- Locks a drone's folding arm to the hub's upper plate, at either end of its swing.
- Datum: top face of the plate, which is 2 mm thick laminate.
- The plate has a 3.2 mm wide arc slot of 25 mm radius about the arm's pivot. Each end of the slot opens to a round seat of 5.7 mm.
- Under the plate, touching it, is the arm's post, threaded M3 for 9 mm.
- Tight (0.8 N m, 2 mm hexagon key), it clamps plate and post together.
- Slack, it must still keep the arm within 0.5°.
- Backed off five turns, it must free the arm and stay in its thread.
- Sideways load: the motor's 0.2 N m about the pivot, or 8 N.
- 4,000 needed each year; outdoor use.

Three jobs sit on one axis: clamp, locate and release. A single turned piece does them all and leaves nothing loose.

A collar of 5.5 mm fills the 5.7 mm seat. Its 0.1 mm of play each way at 25 mm is 0.23°, and it is too wide for the 3.2 mm slot. It is 1.6 mm long in a 2 mm plate, so it never touches the post and the 8 mm flange above always clamps. Five turns raise it 2.5 mm, clear of the plate, with about 5 mm of thread still in the post.

A 2.3 mm relief under the collar gives the thread a clean end and is the weakest section. At 0.8 N m the pull is about 0.8 / (0.2 x 0.003) = 1,330 N, or 320 MPa there. Mild steel would yield, so it is quenched and tempered 42CrMo4. Bare, that would rust outdoors, so it is blackened and kept lightly oiled. The domed head has a broached socket for the 2 mm key.

The rotors' shaking would work a bare thread loose, and after 1.6 / 0.5 = 3.2 turns the collar is out of its seat and only the lock screw in the lower plate, shaken just the same, keeps the arm from folding in flight. So the thread has a nylon patch 4 mm long, starting 1 mm from the tip, which stays within the post even five turns out. It is fused on after the blackening and before the oil, which would keep it from sticking. The program names the patch but does not draw it, so the order for the screw must name it too. A screw that turns freely by finger when slack must be replaced.

CAD program (build123d, mm):

```python
"""Collar screw. Turned in one piece. The flange clamps the upper plate, and the collar, wider than the arc slot, fills the seat.
Quenched and tempered 42CrMo4, blackened; then a nylon patch on the thread, from 1 to 5 mm above the tip (not drawn); then oiled."""

import math
from build123d import *

M3 = 3
LEAD_IN = 0.3
COLLAR_D = 5.5
COLLAR_L = 1.6
COLLAR_FLANGE = 8
COLLAR_T = 0.8
LOCK_L, LOCK_TIP, LOCK_RELIEF, LOCK_HEAD, LOCK_DOME = 10, 0.4, (2.3, 1.3), (5.7, 1.7), 1.4  # the collar screw
KEY_AF, KEY_DEEP, KEY_PILOT = 2.05, 1.8, (2.1, 2.2)  # its socket for a 2 mm hexagon key
BASE, TOP = (Align.CENTER, Align.CENTER, Align.MIN), (Align.CENTER, Align.CENTER, Align.MAX)
CUT = Mode.SUBTRACT


def drill(d, depth, plane):
    """Cuts a blind hole with its 118 degree point into the piece being built, along the plane's normal."""
    point = d / 2 / math.tan(math.radians(59))
    with Locations(plane):
        Cylinder(d / 2, depth, align=BASE, mode=CUT)
    with Locations(plane.offset(depth)):
        Cone(d / 2, 0, point, align=BASE, mode=CUT)


(relief, width), (head, head_h) = LOCK_RELIEF, LOCK_HEAD
top = Plane((0, 0, COLLAR_T + head_h), z_dir=(0, 0, -1))
with BuildPart() as screw:
    Cylinder(COLLAR_D / 2, COLLAR_L, align=TOP)
    chamfer(screw.edges().group_by(Axis.Z)[0], LEAD_IN)
    Cylinder(M3 / 2, LOCK_L, align=TOP)
    chamfer(screw.edges().group_by(Axis.Z)[0], LOCK_TIP)
    with BuildSketch(Plane.XY.offset(-COLLAR_L)):
        Circle(M3)
        Circle(relief / 2, mode=CUT)
    extrude(amount=-width, mode=CUT)
    Cylinder(COLLAR_FLANGE / 2, COLLAR_T, align=BASE)
    Cylinder(head / 2, COLLAR_T + head_h, align=BASE)
    fillet(screw.edges().group_by(Axis.Z)[-1], LOCK_DOME)
    drill(*KEY_PILOT, top)
    with BuildSketch(top):
        RegularPolygon(KEY_AF / 2, 6, major_radius=False)
    extrude(amount=KEY_DEEP, mode=CUT)

result = screw.part
```
